Close the bottom of an upright exhaust silencer on a standby generator set. The shell is a mild-steel cylinder with a bore of 437 mm and a 1.5 mm wall, and the closure is welded inside its lower end.

Exhaust gas comes down through the silencer and turns back up into a tail pipe, whose mouth is more than 200 mm above the closure. Allow for the whole back pressure, 7.5 kPa, and for hot steel.

The set starts cold and often runs only briefly, so water condenses and collects at the bottom. It must get out by itself; a drained floor lies below. The outside is painted with the finished silencer. 300 a year.

The pressure is low, so a flat disc will do and a dished end would need a tool. It is laser cut from 3 mm S235, which welds to the shell, and is 436.5 mm across. At 437 mm, the same as the bore, there would be no play: a disc slightly over size, or a shell rolled slightly under, would not go together. The 0.5 mm leaves a gap of 0.25 mm all round for the weld to close.

Held at its rim, the disc sees 0.75 x 0.0075 x 218.25² / 3² = 30 MPa at the full back pressure. That leaves a good margin for the strength that mild steel loses when hot. At 1.5 mm, like the shell, the stress would be four times as high, 119 MPa, with little left for heat.

A single 5 mm hole in the middle lets condensate weep out all the time, with no valve to forget. A little gas leaks with it.

CAD program (build123d, mm):

```python
"""Silencer end."""

import math
from build123d import *

SKIN = 1.5
SILENCER_D = 440
WEEP_D = 5
SILENCER_END_T = 3
END_PLAY = 0.5  # the disc is this much smaller than the shell's bore
ADD = Mode.ADD
O = (0, 0)


def pm(half, middle=0):
    return middle - half, middle + half


def disc(centre, d):
    return [(*centre, d / 2)]


def spot(axis, u, v, w):
    return Vector({"X": (w, u, v), "Y": (u, w, v), "Z": (u, v, w)}[axis])


def rounded_line(points, radii, closed):
    """Straight lines through points, with an arc at each corner that has a radius."""
    turns = []
    for k, (p, r) in enumerate(zip(points, radii)):
        if r:
            back, on = (points[k - 1] - p).normalized(), (points[(k + 1) % len(points)] - p).normalized()
            half = math.acos(back.dot(on)) / 2
            turns.append((p + back * (r / math.tan(half)), p + (back + on).normalized() * (r / math.sin(half) - r), p + on * (r / math.tan(half))))
        else:
            turns.append((p,))
    edges = []
    for k, turn in enumerate(turns):
        if len(turn) == 3:
            edges.append(Edge.make_three_point_arc(*turn))
        following = turns[(k + 1) % len(turns)][0]
        if (closed or k + 1 < len(turns)) and (following - turn[-1]).length > 1e-5:
            edges.append(Edge.make_line(turn[-1], following))
    return Wire(edges)


def outline(axis, corners, w):
    if len(corners) == 1:
        return Wire.make_circle(corners[0][2], Plane(spot(axis, *corners[0][:2], w), z_dir=spot(axis, 0, 0, 1)))
    points, radii = [spot(axis, *c[:2], w) for c in corners], [c[2] if len(c) > 2 else 0 for c in corners]
    return rounded_line(points, radii, True) if any(radii) else Wire.make_polygon(points)


def prism(axis, corners, span, mode=ADD, holes=()):
    """Extrudes an outline, with its holes, over a span of the axis."""
    sketch = Face(outline(axis, corners, span[0]), [outline(axis, h, span[0]) for h in holes])
    add(extrude(sketch, span[1] - span[0], spot(axis, 0, 0, 1), clean=False, mode=Mode.PRIVATE), mode=mode)


def silencer_plate(t, *holes):
    with BuildPart() as plate:
        prism("Z", disc(O, SILENCER_D - 2 * SKIN - END_PLAY), pm(t / 2), holes=[disc((x, 0), d) for x, d in holes])
    return plate.part


result = silencer_plate(SILENCER_END_T, (0, WEEP_D))
```
